Where a control rod meets the horn of an aeroplane's control surface, this part must hold the rod and swivel as the surface moves.

- Horn: plywood, 2 mm thick, with a 3.1 mm hole.
- Rod: 1.2 mm hard wire, square to the swivel's axis, 2.2 mm from the horn-side shoulder. It must slide for adjustment and then be locked with an M2 x 3 set screw driven along the swivel's axis.
- Behind the horn it is kept by a standard E-clip for a 2.3 mm groove, 0.6 mm thick.
- Rod force up to 16 N, back and forth; swivel about 25° each way.
- Room: 8 mm out from the horn on the rod's side, 5 mm behind the shoulder.
- Number needed: 12,000 a year, for outdoor use.

The part is round about its swivel axis, so it is turned from bar. Free-cutting brass takes a clean M2 thread and runs well in a wooden horn without rusting.

The journal is 3 mm in diameter in the 3.1 mm hole, and 2.3 mm long to the groove, so the 2 mm horn keeps at least 0.3 mm of end play and cannot bind. The rod pulls 3.35 mm from the journal's middle: 16 x 3.35 = 54 N mm, or 20 MPa on 3 mm, which is light for brass. The groove is 0.7 mm wide for the 0.6 mm clip, and the stud's end is chamfered.

The barrel is 4.5 mm across and 6 mm high. Its cross hole is 1.3 mm, so the wire slides until it is locked. The M2 thread comes down from the top to the hole's centre. With the wire in place a 3 mm screw ends 0.2 mm below the top, with nothing left to snag. The M2 hole lies on the turning axis, so it is drilled and tapped on the lathe; only the cross hole is made in a jig after turning.

CAD program (CadQuery, mm):

```python
"""Stopper. The barrel grips the wire with a set screw; its journal turns in the horn. z = 0 is the shoulder."""

import math
import cadquery as cq

WIRE_D = 1.2
STOPPER_D, STOPPER_H, STOPPER_WIRE, JOURNAL_D, JOURNAL_L = 4.5, 6, 2.2, 3, 2.3
GROOVE_D, GROOVE_W, STUD_L, STUD_CHAMFER = 2.3, 0.7, 1.9, 0.3  # behind the journal, for an E-clip DIN 6799 2.3


def tan(degrees):
    return math.tan(math.radians(degrees))


STOPPER_TAP, STOPPER_DRILL = STOPPER_H - STOPPER_WIRE, STOPPER_H - STOPPER_WIRE + 0.7  # depths of the M2 hole

r, j, end, floor = STOPPER_D / 2, JOURNAL_D / 2, -JOURNAL_L - STUD_L, STOPPER_H - STOPPER_DRILL
profile = [
    (0, end), (j - STUD_CHAMFER, end), (j, end + STUD_CHAMFER),
    (j, -JOURNAL_L - GROOVE_W), (GROOVE_D / 2, -JOURNAL_L - GROOVE_W), (GROOVE_D / 2, -JOURNAL_L), (j, -JOURNAL_L),
    (j, 0), (r, 0), (r, STOPPER_H - 0.3), (r - 0.3, STOPPER_H),
    (1, STOPPER_H), (1, STOPPER_H - STOPPER_TAP), (0.8, STOPPER_H - STOPPER_TAP), (0.8, floor), (0, floor - 0.8 / tan(59)),
]
stopper = cq.Workplane("XZ").polyline(profile).close().revolve(360, (0, 0, 0), (0, 1, 0))
wire_hole = cq.Workplane("YZ", origin=(0, 0, STOPPER_WIRE)).circle(WIRE_D / 2 + 0.05).extrude(STOPPER_D, both=True)

result = stopper.cut(wire_hole)
```
